While a cabinet's panes are being glazed, something has to keep the glass off the aluminium frame until the gunned-in silicone has cured, and it then stays there for good, at up to 70 °C. One piece is pushed onto the middle of each edge of a 3.3 mm pane before the pane slides into grooves 6.5 mm wide and 10 mm deep; with the pane centred, its edge stands 2.5 mm from the groove's floor, and the outer 3 mm of the groove must stay open so that the sealant runs past unbroken and bonds to everything it touches. The heaviest pane weighs 1.1 kg and may stand on a single piece; 24,000 are needed a year.

The piece must stay on the glass during handling, yet slide in the groove and later become part of the seal. I make it a U in silicone rubber, which the sealant bonds to and which stands 70 °C. The section is constant, so it is extruded and cut into 30 mm lengths.

- **Grip:** the slot is 3.1 mm wide, 0.2 mm less than the glass, so the block holds on by itself.
- **Sliding:** it is 6.0 mm wide when free and at most 6.2 mm on the glass, which leaves at least 0.3 mm in the groove.
- **Back:** 1.5 mm thick, with 1 mm free behind it when the pane is centred. That takes up errors in frame and glass. A 1.1 kg pane presses on it with 11 N over 30 x 3.3 mm, or 0.11 MPa.
- **Legs:** 3 mm long. The glass goes 7.5 mm into the groove, so 4.5 mm in front of the block stays free for the sealant when the pane is centred. A pane that stands on its lower block has sunk 1 mm, though, and at its upper edge 3.5 mm stays free, which still meets the 3 mm needed. Legs of 4 mm would leave only 2.5 mm there, 0.5 mm short.

The model, in CadQuery:

```python
"""Setting block."""

import cadquery as cq

EDGE_R = 0.5
GLASS = 3.3
BED = 1.6
BLOCK_L, BLOCK_BACK, BLOCK_LEG, BLOCK_PLAY, BLOCK_GRIP = 30, 1.5, 3, 0.5, 0.2  # setting blocks
GROOVE = GLASS + 2 * BED


def setting_block():
    """A U that grips the pane's edge and slides freely in the groove; it keeps the glass off the metal until the silicone has cured."""
    slot = cq.Workplane("XY").box(
        BLOCK_LEG, GLASS - BLOCK_GRIP, BLOCK_L, centered=(False, True, True)
    )
    return (
        cq.Workplane("XY", origin=(-BLOCK_BACK, 0, 0))
        .box(BLOCK_BACK + BLOCK_LEG, GROOVE - BLOCK_PLAY, BLOCK_L, centered=(False, True, True))
        .edges("|Z")
        .fillet(EDGE_R)
        .cut(slot)
    )


result = setting_block()
```
